Round ears finish the sides of a robot's ball-shaped head, and cover the joint between its two halves. Staff must be able to take them off without tools when the head is opened.

Measure from the head's centre, outward along the ear's axis. The head's surface is a ball of 138 mm radius with a 12 mm hole on the axis. Inside it, a rib ends in a flat edge at 131 mm, with an M5 threaded insert in it. The ear should look like a flat disc, a little narrower than a palm, standing just clear of the ball.

Children will pull at it, and it gets knocked in vans. It carries nothing. Two per head, 400 a year, in blue.

A moulded ABS cup with a central boss does it in one piece, and 400 a year of a small, simple shape justify a two-plate tool.

The disc is 68 mm across with its face at 143 mm. The boss is 12 mm long measured from that face, so it lands on the rib at 131 mm. Pulls and knocks then go into the rib, while the cup's rim stays about 0.5 mm or more off the ball.

The boss is 10 mm thick and passes the 12 mm hole. Its 6 mm bore takes an M5 insert for a stud, and the 68 mm disc is grip enough to screw it home by hand.

The face is 3 mm thick and the rim about 2 mm. The outside tapers 3° and the inside a little too, so it leaves the tool. A 3 mm round softens the outer edge, and 0.8 mm fillets strengthen the boss's root.

The model, in CadQuery:

```python
"""Ear. A cup whose stud screws into the head's rib by hand, so that the head can be opened; z = 0 is its outer face."""

import math
import cadquery as cq

WALL = 3
DRAFT = 3
EAR_D = 68
EAR_T = 8.3
EAR_BOSS = 10
EAR_BOSS_L = 12


def tan(degrees):
    return math.tan(math.radians(degrees))


ear = (
    cq.Workplane("XZ")
    .polyline(
        [
            (0, 0),
            (EAR_D / 2 - EAR_T * tan(DRAFT), 0),
            (EAR_D / 2, -EAR_T),
            (EAR_D / 2 - 2, -EAR_T),
            (EAR_D / 2 - 2.5, -WALL),
            (EAR_BOSS / 2 + 0.15, -WALL),
            (EAR_BOSS / 2, -EAR_BOSS_L),
            (0, -EAR_BOSS_L),
        ]
    )
    .close()
    .revolve(360, (0, 0), (0, 1))
)
ear = ear.faces(">Z").edges("%CIRCLE").fillet(3)
ear = (
    ear.edges("%CIRCLE")
    .edges(cq.selectors.BoxSelector((-EAR_D, -EAR_D, -WALL - 0.01), (EAR_D, EAR_D, -WALL + 0.01)))
    .fillet(0.8)
)

# for an insert M5
hole = (
    cq.Workplane("XZ")
    .polyline([(0, -EAR_BOSS_L), (3, -EAR_BOSS_L), (2.93, -WALL), (0, -WALL)])
    .close()
    .revolve(360, (0, 0), (0, 1))
)

result = ear.cut(hole)
```
